This part hangs a camera gimbal's roll motor from a plate and houses the motor's board. Datum: roll axis; x right as seen from the front, y up, z forward (mm).
- Motor: Ø18.6 flange on z=2.3, Ø11.5 pilot, M1.6 screws on radius 7.5 at 30°, 150°, 270°; 4.2×1.8 connector at y=8.
- Its Ø22 can starts at z=3.7, with the skirt cut away above y=3.8 up to z=6. Stop it 46° each way.
- Board, on z=-2.2: radius 11, plus a box x=-11 to 11, y=0 to 27, which reaches x=-15.3 above y=10.5. M1.6 screws (-4.3,-7.8), (4.3,-7.8), (0,14.5); Ø1.7 locating holes (-8.8,6.5), (8.8,24.8). A 4.5 ribbon leaves left at y=16.5.
- Plate: underside y=49.2, M2.5 screws at z=38.8 and 51.8. Behind z=22.4 it slopes down at 45° to y=42.9; a mount hangs to y=40.3 behind z=12.
- Landing: 20 N down at z=56, 10 N at z=44.
- Dry outdoor use; 20,000 yearly.

The landing bends the motor's seat with 20 × 54 + 10 × 42 ≈ 1.5 N·m, so the floor there is 4.1 mm thick while the box beside it has walls of about 1.2 mm. From the box a neck leans forward under the sloping plate to a foot 4 mm thick, tapped M2.5. The neck is cored from behind into a channel, with sides at least 1.8 mm thick and a web of about 2.2 mm. That keeps its depth for bending without a thick lump that would cast porous.

I die-cast it in A380. The parting follows the board's face and runs up the back of the neck. The motor's seat, pilot bore, threads and foot are machined. Two cast pegs, 1.4 mm across, locate the board.

The roll stop is a cast lug standing in the can's notch. Its flanks are the notch's own edge turned 46° each way, so they meet it almost flat. The board rests on rim and bosses only, with the rest of the floor 0.4 mm lower.

The model, in FreeCAD:

```python
"""Base bracket, drawn in the brief's axes.

ROLL_Z, TOP_Z, BOTTOM_Z, CROSS_Y, ROLL_FACE_Y, ROLL_BOX_Y and FOOT_SCREWS are measured in the gimbal's axes, with y to the rear and z up.
"""

import math
import FreeCAD as App
import Part
from FreeCAD import Vector

ROLL_Z = 24.8
TOP_Z = ROLL_Z + 56.8  # the face against the aircraft's bosses or spacers; high enough for tray and camera to roll to the stops at any tilt
CROSS_Y = -18.2  # middle of the damper cross
ROLL_TRAVEL = 45
DRAFT = 1.5
CORE_DRAFT = 3
WALL = 1.2
CAST_R, FLOOR_R, EDGE_R = 0.9, 0.5, 0.4
M16 = 1.6
M16_CLEAR = 1.8
M16_HEAD = 2.8
M25 = 2.5
BOTTOM_T = 2.5
EYE_DROP = 11.4  # from the top face to the bottom plate's eyes
RISE = 6.3  # of the bottom plate's middle over its eyes
BOTTOM_Z = TOP_Z - EYE_DROP + RISE
FOOT_SCREWS = (2.2, -10.8)
ROLL_CAN, ROLL_PILOT, ROLL_PLUG_Y = 22, 11.5, 8
LEAD_IN = 0.3
BASE_D = 18.6
MOTOR_SCREW_R = 7.5
MOTOR_SCREWS = [(MOTOR_SCREW_R * math.cos(math.radians(a)), MOTOR_SCREW_R * math.sin(math.radians(a))) for a in (30, 150, 270)]
HEADER_SLOT = (6.5, 2.5)
HOUSING_T, RELIEF = 2.2, 0.4
ROLL_BOX_TOP = 9.6
COVER_THREAD = 3.4
BOSS_D = 3.8
PEG_D = 1.4
PEG_LEN = 1.8
NOTCH_W, NOTCH_DEEP = 5.2, 1
ROLL_FACE_Y = 20.5
ROLL_SEAT = 2.3  # the bracket's floor carries all that rolls; the motor's face lies at this z
ROLL_BOX_Y = ROLL_FACE_Y + ROLL_SEAT
ROLL_R, ROLL_LEFT, ROLL_BOX_FROM, ROLL_BOX_TO = 11, -15.3, 10.5, 27
ROLL_SCREWS = [(-4.3, -7.8), (4.3, -7.8), (0, 14.5)]
ROLL_PEGS = [(-8.8, 6.5), (8.8, 24.8)]
ROLL_SOCKET = (-11.2, 16.5)
FOOT_TOP = BOTTOM_Z - BOTTOM_T - ROLL_Z
FOOT_HOLES = [ROLL_BOX_Y - CROSS_Y - y for y in FOOT_SCREWS]
FOOT_W, FOOT_TIP, FOOT_T, FOOT_END = 10.2, 8, 4, FOOT_HOLES[1] + 2.7
HEEL = [(ROLL_BOX_TO + 0.5, -HOUSING_T), (FOOT_TOP, 24.3)]  # the neck leans forward under the bottom plate's rear eye and ramp
GUSSET = [(FOOT_TOP - FOOT_T - 0.7, 32), (ROLL_BOX_TO - 1, ROLL_BOX_TOP - 0.5)]
NECK_CORE_W, NECK_FLOOR = 6.6, 3.5
ROLL_STOP = ROLL_TRAVEL + 1
SKIRT_NOTCH = 3.8
STOP_LUG_TOP = 3.2
UP, DOWN = Vector(0, 0, 1), Vector(0, 0, -1)


def taper(height, angle):
    return abs(height) * math.tan(math.radians(angle))


def prism(points, way):
    return Part.Face(Part.makePolygon(points + points[:1])).extrude(way)


def arcs(corners, z, inset=0):
    """Start, middle, end and turn of the arcs in a smooth outline.

    The corners are (x, y, radius), counter-clockwise; hollow ones have a negative radius.
    """
    normals = []
    for (x0, y0, r0), (x1, y1, r1) in zip(corners, corners[1:] + corners[:1]):
        lean = (r0 - r1) / math.hypot(x1 - x0, y1 - y0)
        if abs(lean) > 1 - 1e-9:  # one arc runs straight into the next
            lean = round(lean)
        normals.append(math.atan2(y1 - y0, x1 - x0) - math.acos(lean))
    found = []
    for i, (x, y, r) in enumerate(corners):
        first = normals[i - 1]
        turn = (normals[i] - first) % (2 * math.pi)
        if r < 0:
            turn -= 2 * math.pi
        points = [Vector(x + (r - inset) * math.cos(a), y + (r - inset) * math.sin(a), z) for a in (first, first + turn / 2, first + turn)]
        found.append((points[0], points[1], points[2], turn))
    return found


def smooth_face(corners, z, inset=0):
    """The face inside a smooth outline."""
    found = arcs(corners, z, inset)
    edges = []
    for (start, middle, end, turn), following in zip(found, found[1:] + found[:1]):
        edges.append(Part.Arc(start, middle, end).toShape())
        if end.distanceToPoint(following[0]) > 1e-5:
            edges.append(Part.LineSegment(end, following[0]).toShape())
    return Part.Face(Part.Wire(edges))


def drafted(corners, start, end, angle, radius=0):
    """The outline, full size at height start, narrowing on its way up to height end, where its edges may be round."""
    rim = [(taper(end - start, angle), end)]
    if radius:
        lean = math.radians(angle)
        centre = taper(end - start - radius, angle) + radius / math.cos(lean)
        # in corners tighter than the round, it stops just before the corner's axis
        inset = min([centre] + [r - 0.01 for x, y, r in corners if r > 0])
        last = math.acos((centre - inset) / radius)
        rim = [(centre - radius * math.cos(a), end - radius + radius * math.sin(a)) for a in (lean, (lean + last) / 2, last)]
    levels = [arcs(corners, z, inset) for inset, z in [(0, start)] + rim]

    def section(corner, side):
        points = [level[corner][side] for level in levels]
        edges = [Part.LineSegment(points[0], points[1]).toShape()]
        if radius:
            edges.append(Part.Arc(points[1], points[2], points[3]).toShape())
        return edges

    inset, top = rim[-1]
    faces = [smooth_face(corners, start), smooth_face(corners, top, inset)]
    for i, (x, y, r) in enumerate(corners):
        turn = math.degrees(abs(levels[0][i][3]))
        faces += [e.revolve(Vector(x, y, 0), UP if r > 0 else DOWN, turn) for e in section(i, 0)]
        way = levels[0][(i + 1) % len(corners)][0] - levels[0][i][2]
        if way.Length > 1e-5:
            faces += [e.extrude(way) for e in section(i, 2)]
    skin = Part.makeCompound(faces)
    skin.sewShape()
    solid = Part.makeSolid(skin.Shells[0])
    if not solid.isValid():
        solid.fix(1e-6, 1e-6, 1e-6)
    if solid.Volume < 0:
        solid.reverse()
    return solid


def roll_sides(inset):
    return ROLL_R - inset, ROLL_LEFT + inset, ROLL_BOX_FROM + inset, ROLL_BOX_TO - inset


def roll_outline():
    """A round end and a box, which stands out on the left for the board's cable port."""
    r, left, low, top = roll_sides(0)
    return [(0, 0, r), (r - 1, top - 1, 1), (left + 1, top - 1, 1), (left + 1, low + 1, 1), (-r - 1, low - 1, -1)]


def beside(away):
    """How far along a wall from a boss its round corner lies."""
    return math.sqrt((BOSS_D / 2 + CAST_R) ** 2 - away ** 2)


def corner_boss(r, top):
    """The boss in the box's right corner, with the round corners beside it."""
    x, y = ROLL_PEGS[1]
    across, up = r - CAST_R, top - CAST_R
    return [(across, y - beside(across - x), CAST_R), (x, y, -BOSS_D / 2), (x - beside(up - y), up, CAST_R)]


def relief_outline():
    """What is hollow behind the housing: the bosses stay, and the corners are round."""
    r, left, low, top = roll_sides(WALL)
    inner = r - CAST_R
    corners = []
    for x, y in ROLL_SCREWS[:2]:
        distance, bearing = math.hypot(x, y), math.atan2(y, x)
        swing = math.acos((inner ** 2 + distance ** 2 - (BOSS_D / 2 + CAST_R) ** 2) / (2 * inner * distance))
        before, after = [(inner * math.cos(a), inner * math.sin(a), CAST_R) for a in (bearing - swing, bearing + swing)]
        corners += [(0, 0, r), before, (x, y, -BOSS_D / 2), after]
    corners += [(0, 0, r)] + corner_boss(r, top)
    corners += [(left + 1, top - 1, 1), (left + 1, low + 1, 1), (-r - 1, low - 1, -1)]
    x, y = ROLL_PEGS[0]
    along = beside(-inner - x)
    return corners + [(-inner, y + along, CAST_R), (x, y, -BOSS_D / 2), (-inner, y - along, CAST_R)]


def box_outline():
    """What is hollow inside the box, between the motor's can and the walls."""
    r, left, low, top = roll_sides(WALL + 0.05)
    can = (ROLL_CAN + 1.2 + 2 * WALL) / 2
    y = ROLL_BOX_FROM + WALL + 0.2 + CAST_R
    x = math.sqrt((can + CAST_R) ** 2 - y ** 2)
    boss_x = BOSS_D / 2 + CAST_R
    boss_y = math.sqrt((can + CAST_R) ** 2 - boss_x ** 2)
    corners = [(left + CAST_R, y, CAST_R), (-x, y, CAST_R), (0, 0, -can), (-boss_x, boss_y, CAST_R)]
    corners += [(ROLL_SCREWS[2][0], ROLL_SCREWS[2][1], -BOSS_D / 2)]
    corners += [(boss_x, boss_y, CAST_R), (0, 0, -can), (x, y, CAST_R), (r - CAST_R, y, CAST_R)]
    return corners + corner_boss(r, top) + [(left + 1, top - 1, 1)]


def stop_lug():
    r0, r1 = BASE_D / 2 + 0.3, ROLL_CAN / 2 + 1
    inset = taper(STOP_LUG_TOP, DRAFT)
    seat = Vector(0, 0, ROLL_SEAT)
    ring = Part.makeCone(r1, r1 - inset, STOP_LUG_TOP, seat).cut(Part.makeCone(r0, r0 + inset, STOP_LUG_TOP, seat))
    c, s = math.cos(math.radians(ROLL_STOP)), math.sin(math.radians(ROLL_STOP))
    apex = Vector(0, SKIRT_NOTCH / c, ROLL_SEAT)
    reach = 1.5 * ROLL_CAN
    wedge = prism([apex, apex + Vector(reach * c, reach * s, 0), apex + Vector(-reach * c, reach * s, 0)], Vector(0, inset / c, STOP_LUG_TOP))
    return ring.common(wedge)


def neck_and_foot():
    """The neck and foot that reach up to the bottom plate."""
    side = [(ROLL_BOX_TO - 1, -HOUSING_T)] + HEEL + [(FOOT_TOP, FOOT_END), (FOOT_TOP - FOOT_T, FOOT_END)] + GUSSET
    foot = prism([Vector(-FOOT_W, y, z) for y, z in side], Vector(2 * FOOT_W, 0, 0))
    front = [(-FOOT_W / 2, -HOUSING_T), (FOOT_W / 2, -HOUSING_T), (FOOT_TIP / 2, FOOT_END), (-FOOT_TIP / 2, FOOT_END)]
    plan = prism([Vector(x, 0, z) for x, z in front], Vector(0, 2 * FOOT_TOP, 0))
    plan = plan.makeFillet(3, [e for e in plan.Edges if e.CenterOfMass.z > FOOT_END - 0.01 and e.Length > FOOT_TOP])
    return foot.common(plan)


def neck_core():
    r = 3.2
    x, low, top = NECK_CORE_W / 2 - r, ROLL_BOX_TO + 1 + r, FOOT_TOP - FOOT_T + 1 - r
    core = drafted([(-x, low, r), (x, low, r), (x, top, r), (-x, top, r)], -HOUSING_T, GUSSET[0][1], CORE_DRAFT)
    (y1, z1), (y0, z0) = GUSSET
    z0, z1 = z0 - NECK_FLOOR, z1 - NECK_FLOOR
    y2, z2 = 2 * y1 - y0, 2 * z1 - z0
    above = prism([Vector(-NECK_CORE_W, y0, z0), Vector(-NECK_CORE_W, y2, z2), Vector(-NECK_CORE_W, y0, z2)], Vector(2 * NECK_CORE_W, 0, 0))
    core = core.cut(above).Solids[0]
    floor = [e for e in core.Edges if all(abs((v.Z - z0) * (y1 - y0) - (v.Y - y0) * (z1 - z0)) < 0.01 for v in e.Vertexes)]
    return core.makeFillet(FLOOR_R, floor)


def bracket_notch():
    # Way for the ribbon through the rim
    x, y, w = ROLL_LEFT - 1.5 * WALL, ROLL_SOCKET[1], NOTCH_W / 2
    tip = w - taper(NOTCH_DEEP, CORE_DRAFT)
    z0, z1 = -HOUSING_T, NOTCH_DEEP - HOUSING_T
    return prism([Vector(x, y - w, z0), Vector(x, y + w, z0), Vector(x, y + tip, z1), Vector(x, y - tip, z1)], Vector(3 * WALL, 0, 0))


def base_bracket_casting():
    """The roll housing, with the neck and foot that reach up to the bottom plate."""
    bracket = drafted(roll_outline(), -HOUSING_T, ROLL_BOX_TOP, DRAFT, EDGE_R)
    depth = ROLL_BOX_TOP - ROLL_SEAT
    inset = taper(depth, DRAFT)
    y = ROLL_BOX_FROM + 0.25
    opening = [(-2 * ROLL_R, ROLL_SEAT), (y - inset, ROLL_SEAT), (y, ROLL_BOX_TOP), (-2 * ROLL_R, ROLL_BOX_TOP)]
    bracket = bracket.cut(prism([Vector(2 * ROLL_LEFT, y, z) for y, z in opening], Vector(2 * (ROLL_R - ROLL_LEFT), 0, 0)))
    can = (ROLL_CAN + 1.2) / 2
    bracket = bracket.cut(Part.makeCone(can - inset, can, depth, Vector(0, 0, ROLL_SEAT)))
    bracket = bracket.fuse(neck_and_foot()).fuse(stop_lug()).removeSplitter()
    bracket = bracket.cut(smooth_face(relief_outline(), -HOUSING_T).extrude(Vector(0, 0, RELIEF)))
    bracket = bracket.cut(drafted(box_outline(), RELIEF - HOUSING_T, ROLL_BOX_TOP - WALL, CORE_DRAFT, FLOOR_R))
    x, y = ROLL_SCREWS[2]
    r = (BOSS_D - 0.1) / 2
    bracket = bracket.fuse(Part.makeCone(r, r - taper(RELIEF, CORE_DRAFT), RELIEF, Vector(x, y, RELIEF - HOUSING_T), DOWN))
    bracket = bracket.cut(neck_core())  # the neck is cored from behind
    bracket = bracket.cut(bracket_notch())
    for x, y in ROLL_PEGS:
        bracket = bracket.fuse(Part.makeCone(PEG_D / 2, PEG_D / 2 - taper(PEG_LEN, DRAFT), PEG_LEN, Vector(x, y, -HOUSING_T), DOWN))
    return bracket


def motor_seat(face, screws):
    """What is machined out of the casting: pilot bore, way for the motor's connector, motor screws and the threads for the board's screws."""
    through = HOUSING_T + face
    length, width = HEADER_SLOT
    x = (length - width) / 2
    cuts = [
        Part.makeCylinder(ROLL_PILOT / 2, through, Vector(0, 0, -HOUSING_T)),
        Part.makeCone(ROLL_PILOT / 2, ROLL_PILOT / 2 + LEAD_IN, LEAD_IN, Vector(0, 0, face - LEAD_IN)),
        smooth_face([(-x, ROLL_PLUG_Y, width / 2), (x, ROLL_PLUG_Y, width / 2)], -HOUSING_T).extrude(Vector(0, 0, through)),
    ]
    for x, y in MOTOR_SCREWS:
        cuts.append(Part.makeCylinder(M16_CLEAR / 2, through, Vector(x, y, -HOUSING_T)))
        cuts.append(Part.makeCone(M16_HEAD / 2, M16_CLEAR / 2, (M16_HEAD - M16_CLEAR) / 2, Vector(x, y, RELIEF - HOUSING_T)))
    for x, y in screws:
        cuts.append(Part.makeCylinder(M16 / 2, COVER_THREAD, Vector(x, y, -HOUSING_T)))
    return cuts


bracket = base_bracket_casting()
for tool in motor_seat(ROLL_SEAT, ROLL_SCREWS):
    bracket = bracket.cut(tool)
for z in FOOT_HOLES:
    bracket = bracket.cut(Part.makeCylinder(M25 / 2, 2 * FOOT_T, Vector(0, FOOT_TOP, z), Vector(0, -1, 0)))

result = bracket
Part.show(result)
```
